Design the large gear that drives the hollow reducer under a robot's turning shoulder.

It sits on the reducer's input sleeve, whose face is our datum, z 0. The sleeve is 120 mm across, with a spigot of 75.96 x 3 and six M6 threads, 7 deep, on a 106 circle. The pinion has 25 teeth of module 2, at 115 mm centres, with teeth from z -2 to z 18. A thin ball bearing, 80 x 100 x 10, steadies the upper end from z 20 to z 30. A fixed 60 mm cable tube runs through the middle.

The chamber is 192 across and its roof is at z 19, outside the bearing. Peak torque is 2,450/36.75 = 67 N m, at up to 1,290 rpm, in grease. Volume: 3,000 a year.

Centres of 115 mm at module 2 leave 115 - 25 = 90 teeth. Their force at peak is 67/0.09 = 740 N, so 16 mm of face is ample, and the pinion overlaps it by 2 mm at each side.

I make gear and bearing journal in one piece, from hollow bar of 16MnCr5. It is turned, drilled, hobbed and case hardened; then the journal and the pilot are ground. The pilot is 76 mm wide and 4 deep, so the 3 mm spigot never bottoms.

An 86 mm shoulder, 4 long, lifts the bearing to z 20 and touches only its inner ring. The 66 mm bore passes the cable tube with 3 mm all round. Six M6 screws sit in counterbores 7 deep, so their heads lie 1 mm below the gear's face.

CAD program (build123d, mm):

```python
"""J1 centre wheel."""

import math
from collections import namedtuple
from itertools import accumulate
from build123d import *

LEAD_IN = 0.5  # chamfer of seats, spigots and shaft ends
BACKLASH = 0.05  # in modules, off each tooth
PITCH = {3: 0.5, 4: 0.7, 5: 0.8, 6: 1, 8: 1.25, 10: 1.5, 12: 1.75, 16: 2}
CLEARANCE = {3: 3.4, 4: 4.5, 5: 5.5, 6: 6.6, 8: 9, 10: 11, 12: 13.5, 16: 18}
COUNTERBORE = {4: 8, 5: 9.5, 6: 11, 8: 15, 10: 18, 12: 20, 16: 36}
Holes = namedtuple("Holes", "name at points d depth screw thread pitch sink reamed above", defaults=(0, 0, 0, None, False, 0))
Bore = namedtuple("Bore", "name at d depth fit centre above", defaults=(False, (0, 0), 0))
Pocket = namedtuple("Pocket", "name at circles depth above", defaults=(0, 0))
Turned = namedtuple("Turned", "outside inside edge", defaults=((), LEAD_IN))
Gear = namedtuple("Gear", "module teeth start width")
Ring = namedtuple("Ring", "bore outside width")  # a bearing or a seal


def top(z, x=0, y=0):
    return Plane((x, y, z), (1, 0, 0), (0, 0, 1))


def on(plane, x=0, y=0, z=0, turn=0):
    return Plane(plane.location * Pos(x, y, z) * Rot(0, 0, turn))


def polar(radius, angle, centre=(0, 0)):
    return centre[0] + radius * math.cos(math.radians(angle)), centre[1] + radius * math.sin(math.radians(angle))


def bolt_circle(d, count, start=0):
    return [polar(d / 2, start + 360 * k / count) for k in range(count)]


def slope(angle):
    return math.tan(math.radians(angle))


def tapped(name, at, points, screw, thread, through=False, pitch=0, sink=None, above=0):
    pitch = pitch or PITCH[screw]
    return Holes(name, at, points, screw - pitch, thread if through else thread + 3 * pitch, screw, thread, pitch, sink, False, above)


def clear(name, at, points, screw, depth, sunk=None, above=0):
    return Holes(name, at, points, CLEARANCE[screw], depth, screw, sink=None if sunk is None else (COUNTERBORE[screw], sunk), above=above)


J1_WHEEL = Gear(2, 90, 0, 16)
J1_WHEEL_Z = 266
J1_SLEEVE_THREADS = tapped("wheel threads", top(J1_WHEEL_Z), bolt_circle(106, 6), 6, 7.5, True)
J1_BEARING = Ring(80, 100, 10)
J1_WHEEL_BLANK = Turned([(184, J1_WHEEL.width), (86, 4), (J1_BEARING.bore, J1_BEARING.width)], [(76, 4), (66, 26)])
J1_WHEEL_HOLES = clear("sleeve screws", top(J1_WHEEL.width), J1_SLEEVE_THREADS.points, 6, J1_WHEEL.width + 1, sunk=7)


def outline(circles):
    """The belt round circles (x, y, r) listed anticlockwise; a negative r is a hollow corner."""
    if len(circles) == 1:
        return Pos(*circles[0][:2]) * Wire.make_circle(circles[0][2])
    pairs = list(zip(circles, circles[1:] + circles[:1]))
    normals = [math.degrees(math.atan2(b[1] - a[1], b[0] - a[0]) - math.acos((a[2] - b[2]) / math.dist(a[:2], b[:2]))) for a, b in pairs]
    edges = []
    for k, (a, b) in enumerate(pairs):
        start, end = normals[k - 1], normals[k]
        sweep = (end - start) % 360 - 360 * (a[2] < 0)
        edges.append(Edge.make_three_point_arc(*(polar(a[2], start + sweep * t, a) for t in (0, 0.5, 1))))
        edges.append(Edge.make_line(polar(a[2], end, a), polar(b[2], end, b)))
    return Wire(edges)


def prism(plane, circles, z0, z1):
    return Solid.extrude(plane.offset(z0) * Face(outline(circles)), plane.z_dir * (z1 - z0))


def revolved(plane, points):
    """A solid about the plane's z through (r, z) or (r, z, fillet) corners."""
    with BuildPart() as solid:
        with BuildSketch(Plane(plane.origin, plane.x_dir, -plane.y_dir)) as section:
            Polygon(*[p[:2] for p in points], align=None)
            for r, z, radius in (p for p in points if len(p) == 3):
                fillet(section.vertices().sort_by_distance((r, z))[0], radius)
        revolve(axis=Axis(plane.origin, plane.z_dir))
    return solid.part.solid()


def contour(steps, edge, way):
    """(r, z) along a turned surface, its proud corners chamfered. way: 1 outside, -1 inside."""
    points, ends = [], [0, *accumulate(length for _, length in steps)]
    for k, (d, _) in enumerate(steps):
        for z, along, other in ((ends[k], 1, k - 1), (ends[k + 1], -1, k + 1)):
            step = way * (d - steps[other][0]) / 2 if 0 <= other < len(steps) else edge
            cut = min(edge, step)
            points += [(d / 2 - way * cut, z), (d / 2, z + along * cut)][::along] if step > 0 else [(d / 2, z)]
    return [p for k, p in enumerate(points) if k == 0 or math.dist(p, points[k - 1]) > 1e-6]


def half_section(turned):
    outside = contour(turned.outside, turned.edge, 1)
    inside = contour(turned.inside, turned.edge, -1) if turned.inside else [(0, 0), (0, outside[-1][1])]
    return outside + inside[::-1]


def drill_point(d):
    """Height of a carbide drill's point; the large drills are flat."""
    return d / 2 * slope(20) if d <= 25 else 0


def cutters(feature):
    """The solids that a machined feature takes away."""
    at, high = feature.at, feature.above
    if isinstance(feature, Pocket):
        return [prism(at, feature.circles, -feature.depth, high)]
    r, deep = feature.d / 2, -feature.depth
    if isinstance(feature, Bore):
        mouth = [(r, -LEAD_IN), (r + LEAD_IN, 0)] if feature.fit else [(r, high)]
        return [revolved(on(at, *feature.centre), [(0, deep), (r, deep), *mouth, (0, high)])]
    wall = [(0, deep - drill_point(feature.d)), (r, deep)]
    if feature.reamed:
        wall = [(0, deep - 1 - drill_point(feature.d - 0.2)), (r - 0.1, deep - 1), (r - 0.1, deep), (r, deep)]
    if feature.thread:
        wall += [(r, -feature.thread)] * (feature.thread < feature.depth) + [(feature.screw / 2, -feature.thread)]
    if feature.sink:
        wall += [(wall[-1][0], -feature.sink[1]), (feature.sink[0] / 2, -feature.sink[1])]
    hole = revolved(Plane.XY, wall + [(wall[-1][0], high), (0, high)])
    return [on(at, *point).location * hole for point in feature.points]


def machine(*features):
    """Takes the features off the part that is being built."""
    batches = [cutters(feature) for feature in features if isinstance(feature, Pocket)]
    batches += [[solid for feature in features if isinstance(feature, kind) for solid in cutters(feature)] for kind in (Bore, Holes)]
    for solids in filter(None, batches):
        add(solids, mode=Mode.SUBTRACT)


def turned_part(turned, *features):
    with BuildPart() as part:
        with BuildSketch(Plane.XZ):
            Polygon(*half_section(turned), align=None)
        revolve(axis=Axis.Z)
        machine(*features)
    return part.part


def involute_half(pitch, thick, r):
    """Half the angle that a tooth of 20 degrees, so thick on its pitch radius, takes up on a radius."""
    angle = math.acos(min(pitch * math.cos(math.radians(20)) / r, 1))
    return math.degrees(thick / 2 / pitch + slope(20) - math.radians(20) - math.tan(angle) + angle)


def tooth_outline(gear):
    """Involute teeth, the first on +x."""
    pitch, step = gear.module * gear.teeth / 2, 360 / gear.teeth
    root, tip = pitch - 1.25 * gear.module, pitch + 1.1 * gear.module

    def half(r):
        return involute_half(pitch, (math.pi / 2 - BACKLASH) * gear.module, r)

    radii = [root + (tip - root) * k / 5 for k in range(6)]
    edges = []
    for k in range(gear.teeth):
        rise, fall = ([polar(r, k * step + way * half(r)) for r in radii] for way in (-1, 1))
        edges += [Edge.make_spline(rise), Edge.make_line(rise[-1], fall[-1]), Edge.make_spline(fall[::-1]),
                  Edge.make_three_point_arc(fall[0], polar(root, (k + 0.5) * step), polar(root, (k + 1) * step - half(root)))]
    return Wire(edges)


def spur_gear(blank, gear, key=None, *features):
    with BuildPart() as part:
        add(turned_part(blank, *features))
        if key:
            with BuildSketch():
                Rectangle(blank.inside[0][0] / 2 + key.hub, key.width, align=(Align.MIN, Align.CENTER))
            extrude(amount=blank.inside[0][1], mode=Mode.SUBTRACT)
        gaps = top(gear.start - 0.5) * Face(Wire.make_circle(gear.module * (gear.teeth / 2 + 3)), [tooth_outline(gear)])
        extrude(gaps, amount=gear.width + 1, dir=(0, 0, 1), mode=Mode.SUBTRACT)
    return part.part


result = spur_gear(J1_WHEEL_BLANK, J1_WHEEL, None, J1_WHEEL_HOLES)
```
